- Bearing for a wheel arm that rocks ±8° on a steel pin, in a robot's underside with floor dust about.
- Two sit in one arm, one pushed in from each side.
- Arm: 28 mm wide, with a through bore of 14.0 mm and 0.5 mm lead-ins.
- Pin: 9.92 mm.
- Fork ears: 31.4 mm apart. The arm should have about 0.4 mm of side play and must not rub on them.
- Load on each bush: about 1,200 N radial when the wheel is shoved sideways, and 160 N axial.
- No regular greasing between hires.
- 400 a year.

Slow rocking under a shock load, in dust, suits a plain bush better than a ball bearing, whose balls would work on one spot. Phosphor bronze is turned from bar, with seat and bore cut in one chucking so that they run true.

The bore is 10 mm, 0.08 mm over the pin, since pressing in closes it a little. The outside is 14.06 mm for a press fit in the 14.0 mm bore, and a 0.5 mm chamfer starts it.

Each bush reaches 10 mm into the arm. With the flange the bore is 11.5 mm long, so the pressure is 1,200 / (10 x 11.5), about 10 MPa, which is modest for bronze. The 18 mm flange is 1.5 mm thick: two of them and the arm make 31 mm, which leaves the 0.4 mm of play and keeps aluminium off the ears. Wear without regular greasing is to be tested.

CAD program (CadQuery, mm):

```python
"""Pivot bush."""

import cadquery as cq

PIVOT_D = 10
BUSH_D, BUSH_L, BUSH_FLANGE = 14, 10, 1.5


def turn(points):
    """Revolves a profile of (radius, z) about z."""
    return cq.Workplane("XZ").polyline(points).close().revolve(360, (0, 0), (0, 1))


bore, r = PIVOT_D / 2, BUSH_D / 2 + 0.03
bush = turn([(bore, BUSH_FLANGE), (9, BUSH_FLANGE), (9, 0), (r, 0), (r, 0.5 - BUSH_L), (r - 0.5, -BUSH_L), (bore, -BUSH_L)])

result = bush
```
